- One of two equal braces behind an upright plate that carries a cantilevered beam.
- Datum: the corner between the upright's rear face and the saddle's top.
- Upright: M6 screws come through it 38 and 110 mm above the corner.
- Saddle: M6 threads 77 and 130 mm behind the corner. It ends 172 mm behind.
- Load: up to 1200 N, fore or aft, at 121 mm height.
- A bundle of three cables, about 19 mm wide, crosses over the brace near the saddle, 97 mm behind the corner, and needs tying down.
- Screws on the saddle must be reachable from above.
- 200 a year.

A force at 121 mm height has to reach the saddle over as long a foot as possible. The gusset therefore runs 142 mm back and 125 mm up, milled from 6061-T6 plate 16 mm thick.

- Behind the tall rib the foot drops to a toe 18 mm high. That lets a key reach both saddle screws and gives the cables a low place to cross.
- Held by the nearer saddle screw alone, the toe takes 1200 × 121 / 77 = 1890 N, 23 mm behind the rib: 1890 × 23 / (16 × 18² / 6) = 50 MPa. A 10 mm radius eases that corner.
- Toward the top the rib narrows to 24 mm, as the bending fades there. It still holds M6 threads 15 mm deep.
- At 16 mm, the 10 mm screw heads sit on the toe with 3 mm to spare on each side.
- A 4.5 mm cross hole through the toe, midway in its height, takes the cable tie between the two screws. The hole runs the same way as the cables, so the tie must cross over them at a slant: up before them on one side of the toe, and down behind them on the other.

CAD program (build123d, mm):

```python
"""Gusset. The origin lies on the saddle's top at the upright's front face, 18 mm before the datum corner; y runs back, z up, and x = 0 is the middle of the thickness."""

from collections import namedtuple
from build123d import *

RIGHT = (1, 0, 0)
FRONT = (0, -1, 0)
UP = (0, 0, 1)


def grid(us, vs):
    return [(u, v) for u in us for v in vs]


Thread = namedtuple("Thread", "pitch clear bore sink head key")
METRIC = {
    3: Thread(0.5, 3.4, 6.5, 3.3, 5.5, 2.5),
    4: Thread(0.7, 4.5, 7.5, 4.4, 7, 3),
    5: Thread(0.8, 5.5, 9.5, 5.4, 8.5, 4),
    6: Thread(1, 6.6, 11, 6.4, 10, 5),
    8: Thread(1.25, 9, 15, 8.6, 13, 6),
    10: Thread(1.5, 11, 18, 10.6, 16, 8),
}
UPRIGHT_T = 18
GUSSET_T = 16
GUSSET_FRONT_Z = (38, 110)
GUSSET_L, GUSSET_H, GUSSET_TOE, GUSSET_KNEE, GUSSET_TOP = 160, 125, 18, 72, 42
GUSSET_FOOT_Y, HARNESS_Y, TIE_HOLE = (95, 148), 115, 4.5  # the bundle of cables is tied down on the toe


def face(way, at):
    """The sketch plane square to way, at that coordinate. Its u and v are the two other axes, in the order x, y, z."""
    return Plane.YZ.offset(at) if way[0] else Plane.XZ.offset(-at) if way[1] else Plane.XY.offset(at)


def spots(way, at, pattern=((0, 0),)):
    """Places on a face that looks toward way, each with its z pointing out of the face."""
    return [Plane(face(way, at).from_local_coords(p), z_dir=way).location for p in pattern]


def drill(places, d, deep):
    with Locations(*places):
        Cylinder(d / 2, deep, align=(Align.CENTER, Align.CENTER, Align.MAX), mode=Mode.SUBTRACT)


def tap(places, size, deep, pitch=None):
    """A blind thread, with the core hole three pitches deeper."""
    pitch = pitch or METRIC[size].pitch
    drill(places, size - pitch, deep + 3 * pitch)
    drill(places, size, deep)


def clear(places, size, through):
    drill(places, METRIC[size].clear, through)


with BuildPart() as gusset:
    with BuildSketch(face(RIGHT, 0)) as side:
        Polygon((UPRIGHT_T, 0), (GUSSET_L, 0), (GUSSET_L, GUSSET_TOE), (GUSSET_KNEE, GUSSET_TOE), (GUSSET_TOP, GUSSET_H), (UPRIGHT_T, GUSSET_H), align=None)
        fillet(side.vertices().sort_by_distance((GUSSET_KNEE, GUSSET_TOE))[0], 10)
    extrude(amount=GUSSET_T / 2, both=True)
    drill(spots(RIGHT, GUSSET_T / 2, [(HARNESS_Y, GUSSET_TOE / 2)]), TIE_HOLE, GUSSET_T)
    tap(spots(FRONT, UPRIGHT_T, grid([0], GUSSET_FRONT_Z)), 6, 15)
    clear(spots(UP, GUSSET_TOE, grid([0], GUSSET_FOOT_Y)), 6, GUSSET_TOE)

result = gusset.part
```
